A grinding spindle hangs on a carriage that slides 15 mm each way from its middle position. Three parallel rods, fixed in the carriage, guide it. Please design the rod; 900 a year are needed.

Heights count from the floor of the rod's socket in the carriage, with the carriage in its middle position. The socket is 16.1 mm wide and 28.4 mm deep, with 15 mm of aluminium under its floor. A counterbore from below, 9 mm deep, takes the head of an M8 × 16 screw, which clamps the remaining 6 mm and reaches 10 mm into the rod. Two linear ball bushes for 16 mm shafts occupy 50 to 164 mm, and the blind bore above them ends at 198 mm. The rod must fill both bushes over the whole stroke and never strike the bore's end.

The offset spindle tilts the carriage with up to 68 N m, shared by the three rods. They must run parallel without binding, though the sockets are only drilled and bored. A bellows keeps the dust out.

Balls roll directly on the rod, so it has to be hard and ground. Bought 16 mm shafting is both, and only its ends need work: they are faced and chamfered by 1 mm, and one is tapped.

The stroke sets the length. With the carriage at its far end, the upper bush ends at 164 + 15 = 179 mm; at the near end, the bore stops at 198 − 15 = 183 mm. A rod of 180 mm suits both.

Each rod takes a third of the tilting moment, about 23 N m. On a section of π × 16³ / 32 = 402 mm³ that is 57 MPa, which hardened steel bears easily.

To keep three rods parallel, each is bonded into its socket while it stands in its two bushes, so the bushes line it up and the adhesive fills the play. An M8 thread, 16 mm deep, takes a screw through the socket's floor to secure it.

The model, in FreeCAD:

```python
"""Guide rod. Bonded into the carriage while it stands in its two bushes"""

import math
import FreeCAD as App
import Part
from FreeCAD import Vector

PITCH = {3: 0.5, 4: 0.7, 5: 0.8, 6: 1, 8: 1.25, 10: 1.5, 12: 1.75, 16: 2}
ROD_D = 16
GUIDE_LENGTH = 180


def tapped(size, depth, tip=140):
    pitch = PITCH[size]
    core = round(size - pitch, 1)
    core_depth = depth + 2 * pitch
    tip_height = core / 2 * math.tan(math.radians(90 - tip / 2))
    thread = Part.makeCylinder(size / 2, depth)
    drill = Part.makeCylinder(core / 2, core_depth)
    drill_point = Part.makeCone(core / 2, 0, tip_height, Vector(0, 0, core_depth))
    return thread.multiFuse([drill, drill_point]).removeSplitter()


rod = Part.makeCylinder(ROD_D / 2, GUIDE_LENGTH)
rod = rod.makeChamfer(1, [e for e in rod.Edges if isinstance(e.Curve, Part.Circle)])
rod = rod.cut(tapped(8, 16))

result = rod
Part.show(result)
```
